This piece closes the underside of a small servo and takes the heads of the screws that hold the whole case together.

- Datum: centre of the base, z up. The seam to the middle case is at z 3.6, 40 x 20 mm outside, with 1 mm walls above it.
- Four pan-head screws from below at x ±17.7, y ±7.7: 2 mm thread, head 3.2 mm across and 1.2 mm high, bearing at z 1.4. Heads must not stand below z 0.
- Circuit board above: 35.6 x 15.9 mm, with each corner notched beyond x ±15.4, y ±5.4 to clear the screw posts, underside at z 1.9, solder points down to z 1.4. It must be backed but not pressed.
- Motor: 17 mm across at x -10, down to z 2.7.
- Rubber grommet at the +x end, centred on the seam: the opening is 5.8 mm wide and 2.5 mm high, half of it in this piece; its inner flange is 7.2 mm wide.
- Damp air, vibration, drops in the post.
- 100,000 a year.

A shallow tray with bosses suits a plain two-plate mould parted at the rim. I use 30% glass-filled nylon for stiffness under the screw heads.

The heads sit in 3.4 mm recesses and end 0.2 mm above the base. Above each head, 2.2 mm of solid corner takes the clamping force.

The tray's floor is at z 1.1, 0.3 mm below the solder points. Shelves round the corner posts rise to z 1.75, 0.15 mm under the board: they catch it in a drop but do not load its joints.

A lip, 1 mm high with 0.05 mm of play, locates the cover in the middle case. It would run into the motor and the grommet's inner flange, so it is left out for 7.6 mm at those places. Below the seam the lip is one with the wall, so it has a thick root.

CAD program (build123d, mm):

```python
"""Bottom cover."""

from math import radians, tan
from build123d import *

CASE_L = 40
CASE_W = 20
CORNER_R = 1.3
WALL = 1
DRAFT = 0.6
LOWER_SEAM = 3.6
LIP_T, LIP_H, LIP_PLAY = 0.8, 1, 0.05
LIP_INSET = WALL + LIP_PLAY + LIP_T
SCREW_X, SCREW_Y = 17.7, 7.7
SCREW_HEAD_D = 3.2
SCREW_HOLE_D = 2.2
SCREW_POST_R = 2
SCREW_SPOTS = [(sx * SCREW_X, sy * SCREW_Y) for sx in (-1, 1) for sy in (-1, 1)]
STAGE_1 = (0.3, 9, 51, 0.4, 0.9, 20)
STAGE_4 = (0.7, 9, 23, 0.2, 4.4, 25)
OUTPUT_X = 10.2
LONG_PIN_X = OUTPUT_X - STAGE_4[0] * (STAGE_4[1] + STAGE_4[2]) / 2
MOTOR_X = LONG_PIN_X - STAGE_1[0] * (STAGE_1[1] + STAGE_1[2]) / 2
EDGE_R, SMALL_R = 0.5, 0.2
SOLE_H, SOLE_INSET, SOLE_END_INSET, SOLE_LEAN = 0.9, 0.4, 1.1, 15
FLOOR_Z, SCREW_SEAT_Z, SHELF_R, SHELF_Z = 1.1, 1.4, 3.3, 1.75
LIP_GAP = 7.6  # where the lip stands back from the motor and the grommet
NECK_W = 5.8
NOTCH_H = 2.5  # squeezes the neck's rubber by a fifth, onto the lead
UP = (Align.CENTER, Align.CENTER, Align.MIN)
DOWN = (Align.CENTER, Align.CENTER, Align.MAX)


def level(z):
    return Plane.XY.offset(z)


def lean(height, angle=DRAFT):
    """How far a drafted wall moves over that height."""
    return height * tan(radians(angle))


def outline(z, inset=0):
    """The case's rounded rectangle at height z."""
    with BuildSketch(level(z)) as s:
        RectangleRounded(CASE_L - 2 * inset, CASE_W - 2 * inset, max(CORNER_R - inset, 0.6))
    return s.sketch


def drafted(sketch, height, angle=DRAFT):
    """A level sketch extruded up (down, if height is negative), narrowing as it goes."""
    pull = Plane((0, 0, sketch.bounding_box().center().Z), z_dir=(0, 0, 1 if height > 0 else -1))
    with BuildPart() as p:
        extrude(sketch, abs(height), dir=pull.z_dir)
        draft(p.faces().filter_by(lambda f: abs(f.normal_at().Z) < 0.5), pull, angle)
    return p.part


def between_posts(z, inset, post_r, end_inset=None):
    """A rectangle inside the case's outline, less a post round the screw in each corner."""
    with BuildSketch(level(z)) as s:
        Rectangle(CASE_L - 2 * (end_inset or inset), CASE_W - 2 * inset)
        with GridLocations(CASE_L, CASE_W, 2, 2):
            RectangleRounded(CASE_L - 2 * (SCREW_X - post_r), CASE_W - 2 * (SCREW_Y - post_r), post_r, mode=Mode.SUBTRACT)
    return s.sketch


def lip(z):
    """The four bars between the corner posts that locate the next piece of the case."""
    inset, clear = WALL + LIP_PLAY, SCREW_POST_R + LIP_PLAY
    with BuildSketch(level(z)) as s:
        Rectangle(CASE_L - 2 * inset, 2 * (SCREW_Y - clear))
        Rectangle(2 * (SCREW_X - clear), CASE_W - 2 * inset)
        Rectangle(CASE_L - 2 * LIP_INSET, CASE_W - 2 * LIP_INSET, mode=Mode.SUBTRACT)
    return s.sketch


def grommet_notch():
    """Half of it lies in the middle case, half in the bottom cover."""
    with BuildPart() as p:
        extrude(lead_section(CASE_L / 2, NECK_W, NOTCH_H, LOWER_SEAM), 2 * WALL, both=True)
    return p.part


def lead_section(x, w, h, z=0):
    """A rounded rectangle across the lead."""
    with BuildSketch(Plane.YZ.offset(x)) as s:
        with Locations((0, z)):
            RectangleRounded(w, h, EDGE_R)
    return s.sketch


with BuildPart() as p:
    add(drafted(outline(LOWER_SEAM), SOLE_H - LOWER_SEAM))
    fillet(p.edges().group_by(Axis.Z)[0], SMALL_R)

    # Sole, which stands back from the screw heads
    add(drafted(between_posts(SOLE_H, SOLE_INSET, SCREW_POST_R, SOLE_END_INSET), -SOLE_H, SOLE_LEAN))

    # Tray with a shelf in each corner, which backs the board without pressing on it
    add(drafted(between_posts(LOWER_SEAM, WALL, SCREW_POST_R), SHELF_Z - LOWER_SEAM), mode=Mode.SUBTRACT)
    add(drafted(between_posts(SHELF_Z, WALL + lean(LOWER_SEAM - SHELF_Z), SHELF_R, SOLE_END_INSET + WALL), FLOOR_Z - SHELF_Z), mode=Mode.SUBTRACT)

    # Locating lip: one with wall and posts below the seam, with its play only above
    with BuildSketch(level(LOWER_SEAM), mode=Mode.PRIVATE) as root:
        Rectangle(CASE_L - 1.5 * WALL, CASE_W - 1.5 * WALL)
        Rectangle(CASE_L - 2 * LIP_INSET, CASE_W - 2 * LIP_INSET, mode=Mode.SUBTRACT)
        with Locations((MOTOR_X, 0)):
            Rectangle(LIP_GAP, CASE_W, mode=Mode.SUBTRACT)
        Rectangle(CASE_L, LIP_GAP, mode=Mode.SUBTRACT)
    for face in root.sketch.faces():
        add(drafted(face, FLOOR_Z - LOWER_SEAM, -DRAFT))
    extrude(lip(LOWER_SEAM) & root.sketch, LIP_H, taper=DRAFT)
    chamfer(p.edges().group_by(Axis.Z)[-1], SMALL_R)

    # Screw seats and the grommet's notch
    with Locations(*[(x, y, SCREW_SEAT_Z) for x, y in SCREW_SPOTS]):
        Cylinder(SCREW_HEAD_D / 2 + 0.1, SCREW_SEAT_Z, align=DOWN, mode=Mode.SUBTRACT)
        Cylinder(SCREW_HOLE_D / 2, LOWER_SEAM, align=UP, mode=Mode.SUBTRACT)
    add(grommet_notch(), mode=Mode.SUBTRACT)

result = p.part
```
